- Four brake release buttons on a robot are pressed through this piece, which keeps dust and spray out.
- The buttons lie in a row, 22 mm apart, behind 16 mm holes in a flat cover. They end 1 mm behind the piece.
- A plastic guard is screwed over it. The guard's back has a recess of 105 x 37 mm, 0.8 mm deep, and a window of 92 x 24 mm inside that.
- The guard is of PA6, 20 mm high with 3 mm walls. Its two screws stand outside the recess, 126 mm apart.
- A finger must feel each button and press it alone.
- Oil may splash on it. 300 a year.

Fingers have to reach the buttons through a closed skin, so the piece must bend easily and still seal at its rim. A flat sheet of NBR does both once its rim is glued, and it withstands oil. Moulded domes would need a tool, which 300 a year of so simple a piece doesn't justify; I cut it from sheet by laser.

It is 1 mm thick. The guard's 0.8 mm recess should squeeze the rim by a fifth, but it does so only near the two screws. That squeeze takes at least 0.8 MPa, or 10 N per mm of the guard's length on the two long sides. Under that load the guard would bow between its screws by 0.3 mm or more, even with its ends held fast, so it gives way and most of the 0.2 mm of squeeze is lost there. Spray could then creep in under the long sides, so the rim is glued to the cover all round, 6 mm wide, with a nitrile-rubber contact adhesive, which stays flexible and withstands oil. Both faces are roughened, wiped clean, coated and left to dry until tacky, since no solvent escapes between rubber and metal, and the rim is pressed down by hand before the guard goes on. This adhesive grips at once, so a template on the guard's two screw holes places the sheet.

At 104 x 36 mm it drops into the recess with 0.5 mm to spare all round. The window leaves a 6 mm rim under the guard, which is the width to glue.

There are no holes, because the guard's screws pass outside it. The corners are rounded to 8 mm. With 1 mm of free travel before a button moves, a light touch releases nothing.

The part in CadQuery (millimetres):

```python
"""Button membrane."""

import cadquery as cq

MEMBRANE_SIZE = (104, 36, 1)

# The brake release buttons end 1 mm behind it. Its rim is glued to the cover, 6 mm wide.
result = (
    cq.Workplane("XY")
    .box(*MEMBRANE_SIZE, centered=(True, True, False))
    .edges("|Z")
    .fillet(8)
)
```
